At the tip of each of a toy quadcopter's four arms sits a light that must be seen from ahead and from the side. Design its lens; the year's need is 800,000.

The datum is the arm's end face, outward positive, on the lamp's axis. The arm is split into two shells that close on the lens from below and above. Together they form a round hole of 4.6 mm from -0.85 to +1.15. Behind it is a chamber 5.4 mm wide from -2.1 to -0.85, round above and square below. From +0.05 to +1.15 a guard's ring surrounds the shells. It has a 6.4 mm bore and must slide on over the finished lamp.

The light source is a chip LED, 2 x 1.25 x 0.8 mm, on two 0.5 mm leads that must leave downward. A gear spins behind the lens, its teeth reaching to -2.45 and its underside lying 0.3 mm below the lamp's axis. Neither LED nor leads may get into it. Expect the shocks of bumps and hard landings.

Clear polycarbonate lets the light out and stands the knocks; it is moulded in a polished tool.

The shells hold the lens without glue. A 4.5 mm neck lies in their hole, and a flange 5.2 mm wide and 1.1 thick sits in the chamber behind. The flange's lower half is square, which stops the lens turning and keeps the leads pointing down.

The LED's pocket is 2.3 mm wide and opens downward; a drop of clear glue holds the LED in it. The flange closes it toward the gear, and ends at -2.0, which leaves 0.45 mm to the teeth. A slot in the flange's lower part, from 1.5 mm below the axis, lets the leads out to the rear, 1.2 mm under the gear.

The head starts at +1.2, just clear of the shells, and is 6.2 mm across, so the guard's ring passes over it. It is 5 mm long, to be seen from the side. A cup 3.4 mm deep in its front avoids a thick lump and leaves a rim of about 1.1 mm, with 2 mm of plastic between LED and cup. The core forms the pocket, and a slide the cup and the rim's front. The tool parts at the lamp's axis. The faces along the core's pull, in the pocket and on the flange and the head's back, lean by 0.6°; upright, they would miss the 0.5° or so that polished polycarbonate needs to release. This widens the pocket to 2.37 mm at its mouth. Flange and head only get thinner away from the axis, by up to 0.03 mm a face, so they still clear the shells and the gear.

The part in build123d (millimetres):

```python
"""Lamp lens."""

import math
from functools import cache
from build123d import *

DRAFT = 0.6
PLAY = 0.1  # on each side of a moulded slip fit
LEG_DRAFT = 1
ARCH_T = 1.1
LAMP_D = 6.2
LAMP_L = 6.2
LAMP_CUP_D, LAMP_CUP_DEPTH = 3.8, 3.4  # its rim is thick enough for polycarbonate
LAMP_NECK_D, LAMP_NECK_L, LAMP_FLANGE_D, LAMP_FLANGE_T = 4.5, 2, 5.2, 1.1
LED_L, LED_W, LED_H = 2, 1.25, 0.8  # 0805 chip LED
DOWN = (Align.CENTER, Align.CENTER, Align.MAX)
SLOPE = math.tan(math.radians(DRAFT))
LIP_L = ARCH_T + PLAY / 2


def level(z):
    return Plane.XY.offset(z)


def post(d, crest, root, draft=DRAFT):
    """A drafted boss or core pin on the z axis, d across at its crest."""
    radii = (d / 2, d / 2 + math.tan(math.radians(draft)) * abs(root - crest))
    return Solid.make_cone(*(radii if crest < root else radii[::-1]), abs(root - crest), level(min(crest, root)).rotated((0, 0, 30)))


def led_pocket():
    """Open downward: the flange stands between the LED and the gear, and the leads leave by a slot in its lower part, which is open to the rear too."""
    back, width, roof = LAMP_FLANGE_T - LAMP_NECK_L, LED_L + 3 * PLAY, LED_W / 2 + PLAY
    grow = SLOPE * (roof + LAMP_D)  # draft: it widens downward from its roof
    with BuildPart() as part:
        with BuildSketch(Plane.YZ):
            Polygon((roof, LED_H), (-LAMP_D, LED_H + grow), (-LAMP_D, -LAMP_NECK_L), (-1.5, -LAMP_NECK_L), (-1.5, back - SLOPE * (roof + 1.5)), (roof, back), align=None)
        extrude(amount=LAMP_D, both=True)
        with BuildSketch(level(-LAMP_D)):
            Polygon((-width / 2, roof), (-width / 2 - grow, -LAMP_D), (width / 2 + grow, -LAMP_D), (width / 2, roof), align=None)
        extrude(amount=2 * LAMP_D, mode=Mode.INTERSECT)
    return part.part


@cache
def make_lamp_lens():
    """z points out of the arm from its tip, y is up."""
    shoulder, half, lean = LIP_L + PLAY / 2, LAMP_FLANGE_D / 2, SLOPE * LAMP_D
    spare = 0.5  # head and flange start this much too long, and are cut to their drafted faces
    with BuildPart() as lens:
        add(post(LAMP_D - 2 * SLOPE * (LAMP_L - shoulder), LAMP_L, shoulder - spare))
        fillet(lens.edges().sort_by(Axis.Z)[-1], 0.3)
        add(post(LAMP_CUP_D, LAMP_L - LAMP_CUP_DEPTH, LAMP_L, LEG_DRAFT), mode=Mode.SUBTRACT)
        with BuildSketch(level(-LAMP_NECK_L - spare)):  # the flange behind the end wall, square below to clock the lens
            with BuildLine():
                ThreePointArc((half, 0), (0, half), (-half, 0))
                Polyline((-half, 0), (SLOPE * half - half, -half), (half - SLOPE * half, -half), (half, 0))
            make_face()
        extrude(amount=LAMP_FLANGE_T + 2 * spare)
        with BuildSketch(Plane.YZ.offset(-LAMP_D)):  # draft: flange and head get thinner away from the parting line at y = 0
            for low, high in ((-LAMP_NECK_L - 2 * spare, -LAMP_NECK_L), (LAMP_FLANGE_T - LAMP_NECK_L, shoulder)):
                Polygon((-LAMP_D, low - lean), (0, low), (LAMP_D, low - lean), (LAMP_D, high + lean), (0, high), (-LAMP_D, high + lean), align=None)
        extrude(amount=2 * LAMP_D, mode=Mode.SUBTRACT)
        with Locations((0, 0, shoulder + spare)):  # the neck, from inside the head to inside the flange
            Cylinder(LAMP_NECK_D / 2, LAMP_NECK_L + shoulder, rotation=(0, 0, 30), align=DOWN)
        add(led_pocket(), mode=Mode.SUBTRACT)
    return lens.part


result = make_lamp_lens()
```
